- Carries 410 A at 20 V from a power supply to four circuit boards; a second one, 26 mm away on centres, carries the return.
- Datum, in mm: the case's centreline, x = 0, along the bar.
- Supply: a tab 20 wide lies on top, with M5 screws at x = -140 and -110.
- Four braided links, 103 A each, ends 20 wide, bolted with M5 at x = 4, 56, 120 and 172. Two come from above and two from below, the other way about on the second bar.
- Two insulators carry it from below, with M4 screws from above at x = -60 and 192. Their tops are 6.35 below the supply's tab.
- Room along x: -155 to 215. At least 3 of air between the two bars.
- Aim: 4 A/mm² at most. Still indoor air.
- 20,000 a year.

410 A at 4 A/mm² needs 103 mm² of copper. The gap under the tab fixes the thickness at 6.35 mm, so the bar must be more than 16 mm wide. I take 20 mm, the width of the tab and the links: 127 mm² and 3.2 A/mm². Aluminium would need about 1.6 times the section, or 32 mm of width, and the bars are only 26 mm apart.

The bar is sawn from flat stock to 352 mm, drilled and tapped in a jig, and tinned so that the joints stay clean.

All six M5 threads go right through. A link can then be bolted on from above or below, and one piece serves as plus and minus. The full thickness gives nearly eight turns.

The insulator holes are 5.5 mm for M4 screws, which lets the bar find its place under the tab. At x = -60 such a hole leaves 92 mm², so the density rises to 4.5 A/mm². That misses the aim over a few millimetres, and I accept it, as the full copper on both sides draws the heat away.

The part in CadQuery (millimetres):

```python
"""Busbar."""

import cadquery as cq

M5_CLEAR = 5.5
BOARD_X = (30, 146)
FRAME_T = 6.35
SUPPLY_X = -125
CONTACT_X = (-26, 26)
BUS_W = 20
BUS_X = (-150, 202)
OUTPUT_X = (SUPPLY_X - 15, SUPPLY_X + 15)
INSULATOR_X = (-60, 192)
BUS_TAPS = [*OUTPUT_X, *(x + dx for x in BOARD_X for dx in CONTACT_X)]

result = (
    cq.Workplane("XY")
    .moveTo(sum(BUS_X) / 2, 0)
    .rect(BUS_X[1] - BUS_X[0], BUS_W)
    .extrude(FRAME_T)
    .faces(">Z")
    .workplane(origin=(0, 0, FRAME_T))
    .pushPoints([(x, 0) for x in BUS_TAPS])
    .hole(5)
    .pushPoints([(x, 0) for x in INSULATOR_X])
    .hole(M5_CLEAR)
)
```
